- Covers the sawn end of a steel bar in a laboratory stand's base, and closes the hole drilled there.
- The bar's end is 30 x 30 mm, with 1 mm corner radii. Datum: the centre of this face.
- A drilled hole in the face holds the cap: 16 mm across, central, 16 mm deep at full width.
- Pushed in by hand, without tools or adhesive. It must stay in when the stand is lifted and wiped, and allow for the spread of a drilled hole.
- No working load. Wiped with 70% ethanol.
- The mould may have one slide at most.
- Two per stand, 3,000 a year.

A drilled hole varies in size, so the grip has to come from something that gives. The cap is moulded in TPE, and eight ribs on its plug do the holding. At the hole's mouth they stand about 0.4 mm proud of it on each side, and the hole squeezes them. They taper by 2 degrees, so their far ends just fit the hole and the cap can be started by hand.

The plug is 14 mm long, 2 mm short of the hole's full depth, so the cap's rim reaches the bar before the plug reaches the bottom. Between the ribs the plug is at most 15 mm across and stays clear of the steel.

The head is as wide as the bar, 30 mm, and 6 mm thick. Its corners have the bar's own radius of 1 mm. With a softer 3 mm, the bar's would stand out 0.8 mm beyond them and leave four sawn corners bare, where a wiping hand can catch on them. The draft brings the corner radius down to 0.9 mm at the outer face, so the rounding around that face is 0.5 mm; 1 mm would not fit. Head and plug are both hollowed from the bar's side, which leaves walls of 2.2 to 2.8 mm, and 3.5 mm across the head's corners, instead of a thick lump that would sink. Everything is drafted along one axis, so the mould needs no slide.

The part in CadQuery (millimetres):

```python
"""End cap."""

import cadquery as cq

LEG_W = 30
END_CAP_T, END_CAP_R = 6, 1  # the bar's own corner radius, so that no sawn corner is left bare
PLUG_HOLE, PLUG_L, PLUG_WALL, PLUG_GRIP, RIB_W, RIBS = (16, 16), 14, 2.5, 0.5, 2.5, 8

bore, roof = PLUG_HOLE[0], END_CAP_T - PLUG_WALL
inner_w = LEG_W - 2 * PLUG_WALL

outline = cq.Sketch().rect(LEG_W, LEG_W).vertices().fillet(END_CAP_R)
cap = (
    cq.Workplane("XY")
    .placeSketch(outline)
    .extrude(END_CAP_T, taper=1)
    .faces(">Z")
    .edges()
    .fillet(0.5)
)

recess = cq.Sketch().rect(inner_w, inner_w).vertices().fillet(1)
cap = cap.cut(cq.Workplane("XY").placeSketch(recess).extrude(roof, taper=1))

under_roof = cq.Plane(origin=(0, 0, roof), xDir=(1, 0, 0), normal=(0, 0, -1))
plug = (
    cq.Workplane(under_roof)
    .circle(bore / 2 - 0.5)
    .extrude(PLUG_L + roof, taper=1)
)
ribs = (  # ribs, which the hole squeezes
    cq.Workplane(under_roof)
    .polarArray(bore / 2 + PLUG_GRIP - PLUG_WALL / 2, 0, 360, RIBS)
    .rect(PLUG_WALL, RIB_W)
    .extrude(PLUG_L + roof - 2, taper=2)
)
hollow = (
    cq.Workplane("XY", origin=(0, 0, -PLUG_L))
    .circle(bore / 2 - 0.5 - PLUG_WALL)
    .extrude(PLUG_L + roof, taper=1)
)

result = cap.union(plug).union(ribs).cut(hollow)
```
